The tether of a sewer crawler ends in a stainless barrel that plugs into a stainless socket on the hull, and this piece draws the two together by hand and holds them when the crawler is hauled back with 1,000 N. Taking the socket's end face as zero, its M36 x 1.5 male thread runs 15 mm toward the hull, and screw heads out to 53 mm diameter end 18 mm from the face; on the other side the barrel's collar, 34 mm across, lies against the face and is 4 mm thick, and behind it the barrel is 30 mm across. It is undone often, in sewage and grit; 150 a year.

Stainless on stainless would gall on a gritty thread that is undone often, so the nut is brass, turned from bar and nickel plated.

The thread is 12 mm long, eight turns, and stops 5 mm short of the screw heads. Behind it a relief of 36.6 mm clears the collar. Then a 5 mm lip closes to 30.4 mm and bears on the collar's back. The contact ring from 30.4 to 34 mm has 182 mm², so the haul of 1,000 N presses it with 5.5 MPa.

The outside is 43 mm, which leaves 3.5 mm of wall over the thread and gives a wet glove something to hold. It is knurled before it is plated; the model leaves the knurl out. The whole nut is 22 mm long, with its outer corners chamfered.

The model, in build123d:

```python
"""Tail nut. z runs away from the hull along the barrel; the socket's end face lies at z = 27."""

import math
from build123d import *

TAIL_D = 30
SOCKET_L = 27
TAIL_THREAD = 36


def chamfered(points):
    """The corners of an outline; a third number chamfers that corner."""
    corners = []
    for before, p, after in zip(points[-1:] + points[:-1], points, points[1:] + points[:1]):
        for q in (before, after) if len(p) == 3 else ():
            share = p[2] / math.dist(p[:2], q[:2])
            corners.append((p[0] + (q[0] - p[0]) * share, p[1] + (q[1] - p[1]) * share))
        corners += [p] * (len(p) == 2)
    return corners


def outline(points, plane=Plane.XZ, radius=0):
    """A sketch through these corners. On the XZ plane it is the half section (r, z) of a turned piece."""
    with BuildSketch(plane, mode=Mode.PRIVATE) as sketch:
        with BuildLine():
            Polyline(*chamfered(points), close=True)
        make_face()
        if radius:
            fillet(sketch.vertices(), radius)
    return sketch.sketch


TAIL_NUT = [(TAIL_THREAD / 2, 14), (21.5, 14, 1), (21.5, SOCKET_L + 9, 1.5), (TAIL_D / 2 + 0.2, SOCKET_L + 9), (TAIL_D / 2 + 0.2, SOCKET_L + 4), (18.3, SOCKET_L + 4), (18.3, SOCKET_L - 1), (TAIL_THREAD / 2, SOCKET_L - 1)]

with BuildPart() as nut:
    revolve(outline(TAIL_NUT), Axis.Z)  # the knurl on its outside is not drawn

result = nut.part
```
